In a bench drill stand the carriage slides down the column and carries the drill. Datum: column axis and carriage underside; x is negative toward the drill, y negative toward the lever.

- Column: 25.23 mm, free sliding.
- Drill: 43 mm neck at x −122, gripped with a 4 mm hex key; square to the column.
- Link: turns on a shoulder screw (M6 thread, 13 mm long) at x −61.5, z 62; the shoulder seats at y −22.
- Guide rod: 9.4 mm, at x −43, rising from the top; locks at any height with the same key.
- Spring: 20 mm across, at x −26, hung from above. Its lower hook holds a 4 × 28 mm pin at z 4.5; pull 49 to 139 N.
- Bracket above: flat underside at z 100.
- Two covers close the sides from z 20 to 80. Their 9.5 mm screw tubes cross at x −70.5 and −55.5, z 30.
- Loads: 1.1 kN up at the drill, 1.25 kN down and 0.36 kN toward the drill at the link, 10 Nm of torque.
- 50,000 a year.

Drill and link pull at different distances, so the carriage tips: 1.1 × 122 − 1.25 × 61.5 = 57 Nm. Two arms 80 mm apart, centre to centre, turn that into a couple of about 0.7 kN at the column bores, which also share the link's push toward the drill. This makes a C-shaped frame, 100 mm high with 20 mm arms, and leaves the middle open for the spring.

It is die cast in A380, with both arms cored to 3 mm walls from above and below. The 25.3 mm column bores and the 43 mm collar are bored in one set-up, which keeps the drill square.

A 3 mm slit and an M5 screw across the nose close the collar; a hexagon pocket holds its nut. Another M5 screw enters the far side at z 90 to lock the rod in its 9.5 mm hole. A boss on the near side brings the link's seat out to y −22.

The spring's pin sits in a notch open below, where the pull keeps it. Recesses in the sides take the covers.

CAD program (FreeCAD, mm):

```python
"""Carriage."""

import FreeCAD as App
import Part
from FreeCAD import Vector
from math import cos, radians, sin, tan

REACH = 122  # column to drill axis
WALL, DRAFT, CORE_DRAFT, EDGE_R, ROOT_R = 3, 1.5, 2, 1.2, 1  # die castings
SHELL = 2
M5 = 5
M6 = 6
M5_AF = 8
BORE = 25.3
RIB_W = 2
CARRIAGE_H = 100
ARM_H = 20
HEAD_W = 32
SIDE, WINDOW_TOP, NOSE_Z = HEAD_W / 2, CARRIAGE_H - ARM_H, ARM_H / 2
FOOT_X, SLOPE = -83, 9  # foot and lean of the front face
COLLAR_BORE, COLLAR_D, COLLAR_CHAMFER, COLLAR_BLEND = 43, 52, 0.8, 20  # for the 43 mm Euronorm drill neck
NOSE_X = -150.5
NOSE_W = 25
NOSE_BLEND = 9
NOSE_SEAT = 7.5
HEAD_WELL_D = 10
COLLAR_SLIT = 3
SCOOP_X, SCOOP_Z, SCOOP_W = -69, 58, 26
LINK_X, LINK_Z, LINK_BOSS_D, LINK_BOSS_Y = -61.5, 62, 14, 22
ROD_X, ROD_HOLE, ROD_BOSS_D = -43, 9.5, 14
WINDOW_X, WINDOW_FOOT_X, WINDOW_STEP = -53, -61, (42, 50)
LEDGE_X, LEDGE_W, LEDGE_H = -13.8, 2.2, 2.2  # the covers lie on these ribs
LOCK_Z = 90
LOCK_BOSS_D = 10
LOCK_BOSS_H = 2
PILLAR_FLOOR_Y = 10
SPRING_X = -26
SPRING_HOLE = 22
PAD_W = 10
PAD_Y = 11.2
LOWER_PIN_Z = 4.5
PIN_D = 4
PIN_L = 28
BOLT_HOLE = 6.4
THREAD_RELIEF = 1.6
COVER_Y, COVER_STEP_Z, COVER_INSET, COVER_GAP = 17, 54, 2.5, 0.3
COVER_SCREWS = ((-70.5, 30), (-55.5, 30))
WELL_D = 9.5
UP, DOWN, NEAR, FAR = Vector(0, 0, 1), Vector(0, 0, -1), Vector(0, -1, 0), Vector(0, 1, 0)


def front_x(z):
    """The sloping front of carriage and bracket, at z above the carriage's underside."""
    return FOOT_X + (z - ARM_H) * tan(radians(SLOPE))


def side_view(y, points):
    """The points (x, z) at y."""
    return [Vector(x, y, z) for x, z in points]


def rounded(points, radii):
    """A polygon with rounded corners."""
    arcs = []
    for i, (corner, r) in enumerate(zip(points, radii)):
        back = (points[i - 1] - corner).normalize()
        on = (points[(i + 1) % len(points)] - corner).normalize()
        half = back.getAngle(on) / 2
        middle = (back + on).normalize()
        arcs.append(Part.Arc(corner + back * (r / tan(half)),
                             corner + middle * (r / sin(half) - r),
                             corner + on * (r / tan(half))))
    edges = []
    for i, arc in enumerate(arcs):
        edges += [Part.makeLine(arcs[i - 1].EndPoint, arc.StartPoint), arc.toShape()]
    return Part.Wire(edges)


def offset(outline, *amounts):
    """An outline, offset by each amount in turn."""
    for amount in amounts:
        outline = outline.makeOffset2D(amount).Wires[0]
    return outline


def tapered(outline, way, draft):
    """A solid that runs from its outline along way and narrows by the draft."""
    far = offset(outline, -way.Length * tan(radians(draft))).translated(way)
    return Part.makeLoft([outline, far], True, True)


def round_floor(core, way, r=ROOT_R):
    """Rounds the edges of a core's far end."""
    floor = max(core.Faces, key=lambda face: face.CenterOfMass.dot(way))
    return core.makeFillet(r, floor.Edges)


def nearest_edge(shape, point):
    return min(shape.Edges, key=lambda edge: edge.CenterOfMass.distanceToPoint(point))


def upright_edges(shape, low_x, high_x):
    return [edge for edge in shape.Edges
            if edge.BoundBox.ZLength > 1 and low_x < edge.CenterOfMass.x < high_x]


def round_body(d, length, at, way, draft):
    """A boss, core pin or bore that starts d across and runs along way."""
    far_r = d / 2 - length * tan(radians(draft))
    return Part.makeCone(d / 2, far_r, length, Vector(*at), way)


def both_sides(half):
    return half.fuse(half.mirror(Vector(0, 0, 0), FAR))


def nut_pocket(af, x, y, z):
    """A drafted hexagon that opens to the far side from the nut's seat at y."""
    depth = SIDE - y
    mouth = af + 0.2 + 2 * depth * tan(radians(DRAFT))
    r = mouth / cos(radians(30)) / 2
    angles = [radians(30 + 60 * i) for i in range(6)]
    corners = side_view(SIDE, [(x + r * cos(a), z + r * sin(a)) for a in angles])
    return tapered(Part.makePolygon(corners + corners[:1]), NEAR * depth, DRAFT)


def disc(d, x):
    """A round face on the x axis; its seam points to +y, clear of the trays' walls."""
    circle = Part.makeCircle(d / 2, Vector(x, 0, 0))
    circle.rotate(Vector(x, 0, 0), UP, 90)
    return Part.Face(Part.Wire([circle]))


def tray_plan(front):
    """The inside of an arm, from its front to the column."""
    width = HEAD_W - 2 * WALL
    return Part.makePlane(-front, width, Vector(front, -width / 2, 0)).cut(disc(BORE + 2 * WALL, 0))


def tray(plan):
    """The pockets that core out an arm, round the column and the other bosses."""
    way = UP * (ARM_H - WALL)
    return [round_floor(tapered(offset(face.OuterWire, -2.5, 2.5), way, CORE_DRAFT), way)
            for face in plan.Faces]


def top_cores():
    """The scoop in the carriage's front, the upper arm's pocket and the spring's way through it."""
    back, front, side = SCOOP_X, SCOOP_X - SCOOP_W, SCOOP_W / 2
    mouth = rounded([Vector(front, -side, CARRIAGE_H), Vector(back, -side, CARRIAGE_H),
                     Vector(back, side, CARRIAGE_H), Vector(front, side, CARRIAGE_H)], [2.5] * 4)
    scoop = round_floor(tapered(mouth, DOWN * (CARRIAGE_H - SCOOP_Z), DRAFT), DOWN)
    lock_w = LOCK_BOSS_D - 1
    plan = tray_plan(SCOOP_X + WALL).cut([
        disc(ROD_BOSS_D - 1, ROD_X),
        Part.makePlane(lock_w, SIDE, Vector(ROD_X - lock_w / 2, 0, 0)),
    ])
    return [scoop,
            *[core.mirror(Vector(0, 0, CARRIAGE_H / 2), UP) for core in tray(plan)],
            round_body(SPRING_HOLE, ARM_H + WALL, (SPRING_X, 0, CARRIAGE_H), DOWN, DRAFT)]


def pin_notch():
    """Open below: the spring's pull keeps its lower pin here."""
    r, lean = PIN_D / 2 + 0.1, tan(radians(CORE_DRAFT))
    width, length = 2 * (r + LOWER_PIN_Z * lean), PIN_L + 0.8
    height = LOWER_PIN_Z + PIN_D / 2
    mouth = Part.makePlane(width, length, Vector(SPRING_X - width / 2, -length / 2, 0)).OuterWire
    notch = tapered(mouth, UP * height, CORE_DRAFT)
    long_edges = [edge for edge in notch.Edges
                  if edge.CenterOfMass.z > height - 0.1 and edge.BoundBox.YLength > PIN_L / 2]
    return notch.makeFillet(PIN_D / 2 - 0.1, long_edges)


def bottom_cores():
    """The lower arm's ribbed pockets and the spring's way through it."""
    bosses = [disc(COLLAR_D, -REACH)]
    left, right, outside = SPRING_X - PAD_W / 2, SPRING_X + PAD_W / 2, 2 * SIDE - PAD_Y
    for side in (1, -1):
        pad = rounded([Vector(left, side * PAD_Y, 0), Vector(right, side * PAD_Y, 0),
                       Vector(right, side * outside, 0), Vector(left, side * outside, 0)], [ROOT_R] * 4)
        bosses.append(Part.Face(pad))
    for x in (FOOT_X + RIB_W, WINDOW_FOOT_X):
        bosses.append(Part.makePlane(RIB_W, HEAD_W, Vector(x - RIB_W / 2, -SIDE, 0)))
    plan = tray_plan(-REACH).cut(bosses)
    return [*tray(plan), round_body(SPRING_HOLE, ARM_H + WALL, (SPRING_X, 0, 0), UP, DRAFT), pin_notch()]


def pillar_pocket():
    """Cores out the carriage's pillar behind the link's boss."""
    x, z, r = LINK_X + 0.5, LINK_Z + 4, 10.5 / 2
    low, high = z - 4, z + 4
    a, b, c, d, e, f = side_view(SIDE, [(x + r, low), (x + r, high), (x, high + r),
                                        (x - r, high), (x - r, low), (x, low - r)])
    slot = Part.Wire([Part.makeLine(a, b), Part.Arc(b, c, d).toShape(),
                      Part.makeLine(d, e), Part.Arc(e, f, a).toShape()])
    return round_floor(tapered(slot, NEAR * (SIDE + PILLAR_FLOOR_Y), CORE_DRAFT), NEAR)


def cover_outline(y):
    """A cover seen from the side; it steps round the link's boss."""
    low, high, step_x = ARM_H + COVER_GAP, WINDOW_TOP - COVER_GAP, WINDOW_X + 1
    return rounded(side_view(y, [
        (front_x(low) + COVER_INSET, low), (HEAD_W, low), (HEAD_W, high), (step_x, high),
        (step_x, COVER_STEP_Z), (front_x(COVER_STEP_Z) + COVER_INSET, COVER_STEP_Z)]), [1.5] * 6)


def window_core():
    """The opening between the arms, with the covers' ledges."""
    left, right = LEDGE_X - LEDGE_W / 2, LEDGE_X + LEDGE_W / 2
    low, high = ARM_H + LEDGE_H, WINDOW_TOP - LEDGE_H
    window = rounded(
        side_view(0, [(WINDOW_FOOT_X, ARM_H),
                      (left, ARM_H), (left, low), (right, low), (right, ARM_H),
                      (HEAD_W, ARM_H), (HEAD_W, WINDOW_TOP),
                      (right, WINDOW_TOP), (right, high), (left, high), (left, WINDOW_TOP),
                      (WINDOW_X, WINDOW_TOP), (WINDOW_X, WINDOW_STEP[1]), (WINDOW_FOOT_X, WINDOW_STEP[0])]),
        [2.5] + [0.8] * 4 + [2.5] * 2 + [0.8] * 4 + [2.5] * 3)
    return both_sides(tapered(window, FAR * SIDE, -DRAFT))


def web_pockets():
    """The pockets that leave a web in the pillar."""
    low, high, inset = ARM_H + 2, COVER_STEP_Z - 1, COVER_INSET + 1
    pocket = rounded(side_view(SIDE, [
        (front_x(low) + inset, low), (WINDOW_FOOT_X - 2.5, low), (WINDOW_FOOT_X - 2.5, WINDOW_STEP[0] + 1),
        (WINDOW_X - 3, high), (front_x(high) + inset, high)]), [2] * 5)
    return both_sides(round_floor(tapered(pocket, NEAR * (SIDE - WALL / 2), CORE_DRAFT), NEAR))


def carriage_casting():
    a, b, c, d, e = (Vector(-REACH, -SIDE, 0), Vector(0, -SIDE, 0), Vector(SIDE, 0, 0),
                     Vector(0, SIDE, 0), Vector(-REACH, SIDE, 0))
    arm = Part.Wire([Part.makeLine(a, b), Part.Arc(b, c, d).toShape(), Part.makeLine(d, e), Part.makeLine(e, a)])
    plan = Part.Face(arm).extrude(UP * CARRIAGE_H).fuse([
        Part.makeBox(ARM_H - NOSE_X, NOSE_W, CARRIAGE_H, Vector(NOSE_X - ARM_H, -NOSE_W / 2, 0)),
        Part.makeCylinder(COLLAR_D / 2, CARRIAGE_H, Vector(-REACH, 0, 0)),
    ]).removeSplitter()
    plan = plan.makeFillet(COLLAR_BLEND, upright_edges(plan, -REACH + 1, FOOT_X))
    plan = plan.makeFillet(NOSE_BLEND, upright_edges(plan, NOSE_X, -REACH - 1))

    points = side_view(COLLAR_D, [(NOSE_X, 0), (HEAD_W, 0), (HEAD_W, CARRIAGE_H), (front_x(CARRIAGE_H), CARRIAGE_H),
                                  (FOOT_X, ARM_H), (NOSE_X, ARM_H)])
    nose = Part.Arc(points[-1], Vector(NOSE_X - NOSE_Z, COLLAR_D, NOSE_Z), points[0])
    outline = Part.Wire(Part.makePolygon(points).Edges + [nose.toShape()])
    profile = Part.Face(outline).extrude(NEAR * (2 * COLLAR_D))
    profile = profile.makeFillet(3, [nearest_edge(profile, Vector(FOOT_X, 0, ARM_H))])

    carriage = plan.common(profile)
    # all but the upright edges and the cross edges below the top
    rims = [edge for edge in carriage.Edges
            if edge.BoundBox.XLength > 0.1 or edge.CenterOfMass.z > CARRIAGE_H - 0.1]
    carriage = carriage.makeFillet(EDGE_R, rims)

    cover_seat = offset(cover_outline(COVER_Y - SHELL), COVER_GAP)
    well_x, well_z = COVER_SCREWS[0]
    for core in [
        window_core(),
        web_pockets(),
        both_sides(tapered(cover_seat, FAR * SHELL, -3)),
        both_sides(round_body(WELL_D + 0.5, WALL, (well_x, 0, well_z), FAR, -CORE_DRAFT)),
    ]:
        carriage = carriage.cut(core)

    carriage = carriage.fuse(round_body(LINK_BOSS_D, LINK_BOSS_Y - SIDE, (LINK_X, -SIDE, LINK_Z), NEAR, 3))
    # clears the bolt's run-out
    carriage = carriage.cut(round_body(BOLT_HOLE, THREAD_RELIEF, (LINK_X, -LINK_BOSS_Y, LINK_Z), FAR, 5))
    carriage = carriage.fuse(round_body(LOCK_BOSS_D, LOCK_BOSS_H, (ROD_X, SIDE, LOCK_Z), FAR, 5))
    carriage = carriage.makeFillet(ROOT_R, [nearest_edge(carriage, Vector(ROD_X, SIDE, LOCK_Z))])
    carriage = carriage.cut(both_sides(round_body(M5 + 0.3, NOSE_SEAT, (NOSE_X, 0, NOSE_Z), FAR, -CORE_DRAFT)))

    head_well = round_floor(
        round_body(HEAD_WELL_D, SIDE - NOSE_SEAT, (NOSE_X, -SIDE, NOSE_Z), FAR, CORE_DRAFT), FAR, 0.4)
    for core in [head_well, nut_pocket(M5_AF, NOSE_X, NOSE_SEAT, NOSE_Z), pillar_pocket(), *top_cores(), *bottom_cores()]:
        carriage = carriage.cut(core)
    return carriage


carriage = carriage_casting()
for tool in [
    Part.makeCylinder(BORE / 2, CARRIAGE_H),
    Part.makeCylinder(COLLAR_BORE / 2, ARM_H, Vector(-REACH, 0, 0)),
    round_body(COLLAR_BORE + 2 * COLLAR_CHAMFER, COLLAR_CHAMFER, (-REACH, 0, ARM_H), DOWN, 45),
    Part.makeBox(2 * ARM_H, COLLAR_SLIT, ARM_H, Vector(NOSE_X - ARM_H, -COLLAR_SLIT / 2, 0)),
    Part.makeCylinder(ROD_HOLE / 2, ARM_H + 1, Vector(ROD_X, 0, CARRIAGE_H), DOWN),
    Part.makeCylinder(M6 / 2, LINK_BOSS_Y, Vector(LINK_X, 0, LINK_Z), NEAR),
    Part.makeCylinder(M5 / 2, HEAD_W, Vector(ROD_X, 0, LOCK_Z), FAR),
]:
    carriage = carriage.cut(tool)

result = carriage.removeSplitter()
Part.show(result)
```
